Behind the waist of an assist suit, wet webbing turns by up to 40 degrees under tension. Two parts of this kind sit end to end on one fixed axle.

- Axle: 5 mm, ground stainless steel.
- Room for each along the axle: 46.8 mm, between a middle support and the channel's wall. The channel's floor is 7 mm below the axis.
- A 30 mm belt runs across both parts at once. At its 250 N limit the turn presses with 2 x 250 x sin 20° = 171 N, shared between the two.
- At other times each carries one 25 mm leg belt, and these run opposite ways as the wearer walks.
- Belt speed up to 0.55 m/s, for about 2 s in every 10.
- As little of the pull as possible may be lost.
- No lubrication; water and grit get in.
- 2,000 a year.

Friction decides the shape. Webbing sliding over a fixed bar through 40 degrees loses about 13% of its pull at a friction coefficient of 0.2. On a roller only the bore slides, at 5.1 / 12 of the belt's radius, which brings the loss down to 5 or 6%.

That is why the outside is 12 mm on a 5 mm axle. It leaves 1 mm over the channel's floor. The length of 46.2 mm gives 0.6 mm of end play, so each roller turns on its own when the leg belts run opposite ways.

Acetal runs dry on ground steel and isn't troubled by water. The 30 mm belt lies on only the inner 14 mm or so of each roller, so its 86 N bears on about the inner 20 mm of the 5 mm bore. The pressure there is 0.9 MPa in the mean and 1.7 MPa at the roller's inner end, which is still low for acetal.

The shape is a plain tube, so it is cut from ground rod and reamed to 5.1 mm; no mould is needed. One end has a 0.5 mm chamfer and faces the channel's wall.

The part in CadQuery (millimetres):

```python
"""Belt roller. One for each leg belt, since these run opposite ways in walking; the drive belt turns over both, and loses 5% of its pull at 40 degrees. Its chamfered end faces outward."""

import cadquery as cq

ROLLER = (12, 46.2)
AXLE = (5, 108)

LEAD_IN = 0.3

ROLLER_BORE, ROLLER_EDGE = AXLE[0] + 0.1, 0.5

roller = (
    cq.Workplane("XY")
    .cylinder(ROLLER[1], ROLLER[0] / 2)
    .faces(">Z")
    .chamfer(ROLLER_EDGE)
)

# A bore with a lead-in at its mouth.
roller = (
    roller.faces(">Z")
    .workplane()
    .hole(ROLLER_BORE)
    .faces(">Z")
    .edges(cq.selectors.RadiusNthSelector(0))
    .chamfer(LEAD_IN)
)

result = roller
```
